A trailer's drawbar clamp rests on a flat steel tongue on top of a crawler's tower. This part sits over the tongue and guides it in. 1,000 a year, outdoors.

Datum: tower axis and tongue's top face, in mm; x towards the drawbar tube.

- Tongue: 75 wide, 6 thick. It slides in from the tube side, sometimes too high, until it stops at a plate at x = −33.
- Two bars, 12 wide and 10 high, joined to this part, run under the tongue's edges with 1 of play, from x = −33 to 31.
- The clamp's lower shell, to be joined on, has an outside radius of 39 about an axis at x = 74, 41 up.
- Two upright 4 mm ribs stand on this part, centred 28 each side of the middle.
- Load: 2,943 N down, and 279 N m rocking the tongue sideways, which pulls one bar down with 2,370 N.

Resting on the tongue and holding bars beneath it calls for a channel, open below. It is laser cut and bent from 4 mm S355, which welds to its neighbours.

The channel is 92 mm wide outside and 84 inside. That leaves 4.5 mm beside the tongue, more than the 4 mm inside bend radius, so the tongue lies flat on the web. The legs reach 17 mm down: 6 for the tongue, 1 for play and 10 for the bar.

The loaded bar pulls about 10 mm inside the leg's middle. Over the bar's 64 mm length that bends the leg with 2,370 × 10.25 / (64 × 4² / 6) = 142 MPa. At 3 mm it would be about 250.

The channel runs from x = −33 to 38. Beyond it a tail rises at 12° to the clamp shell and leads a high tongue down into place. It is 66 mm wide, which leaves 3 mm outside each rib for the weld.

The part in CadQuery (millimetres):

```python
"""Receiver. A channel, open below, that rests on the tongue; z = 0 is the underside of its web."""

import math
import cadquery as cq

ball_z = 197
tongue_top = 295 - ball_z
tongue_t = 6
tongue_back = -33
tongue_z = tongue_top - tongue_t
tube_d, tube_x = 70, 74
shell_t = 4
shell_lift = 2
receiver_t, receiver_w, receiver_bend_r, receiver_end, receiver_tail_w = 4, 92, 4, 38, 66
tail_flat, tail_angle = 1, 12  # the tail rises to the lower shell and leads a high tongue in
rail_h = 10
rail_play = 1
receiver_bottom = tongue_z - rail_play - rail_h


def sin(angle):
    return math.sin(math.radians(angle))


def cos(angle):
    return math.cos(math.radians(angle))


receiver_l = receiver_end - tongue_back
receiver_h = tongue_top - receiver_bottom  # below the web
receiver_corner_r = 8
shell_r = tube_d / 2 + shell_t

# from the centre of the tail's bend to the tube, along and across the tail
to_tube_x = tube_x - receiver_end - tail_flat
to_tube_z = shell_lift + shell_r - receiver_t - receiver_bend_r
tail_to_tube_along = to_tube_x * cos(tail_angle) + to_tube_z * sin(tail_angle)
tail_to_tube_across = to_tube_z * cos(tail_angle) - to_tube_x * sin(tail_angle)
tail_run = tail_to_tube_along - math.sqrt(shell_r**2 - (tail_to_tube_across + receiver_bend_r) ** 2)


def bend_point(radius, angle):
    """A point on the tail's bend, in XZ."""
    return (
        receiver_end + tail_flat + radius * sin(angle),
        receiver_t + receiver_bend_r - radius * cos(angle),
    )


inside = (
    cq.Workplane("XY", origin=(tongue_back, 0, -receiver_h))
    .box(receiver_l, receiver_w - 2 * receiver_t, receiver_h, centered=(False, True, False))
    .edges("|X and >Z")
    .fillet(receiver_bend_r)
)
channel = (
    cq.Workplane("XY", origin=(tongue_back, 0, -receiver_h))
    .box(receiver_l, receiver_w, receiver_h + receiver_t, centered=(False, True, False))
    .edges("|X and >Z")
    .fillet(receiver_bend_r + receiver_t)
    .cut(inside)
    .faces(">X")
    .edges("|Y and <Z")
    .fillet(receiver_corner_r)
)

outer_r = receiver_bend_r + receiver_t
tail = (
    cq.Workplane("XZ")
    .moveTo(receiver_end, 0)
    .lineTo(receiver_end + tail_flat, 0)
    .threePointArc(bend_point(outer_r, tail_angle / 2), bend_point(outer_r, tail_angle))
    .line(tail_run * cos(tail_angle), tail_run * sin(tail_angle))
    .line(-receiver_t * sin(tail_angle), receiver_t * cos(tail_angle))
    .lineTo(*[p + tail_run * 0 for p in bend_point(receiver_bend_r, tail_angle)])
    .threePointArc(bend_point(receiver_bend_r, tail_angle / 2), bend_point(receiver_bend_r, 0))
    .lineTo(receiver_end, receiver_t)
    .close()
    .extrude(receiver_tail_w / 2, both=True)
)

result = channel.union(tail)
```
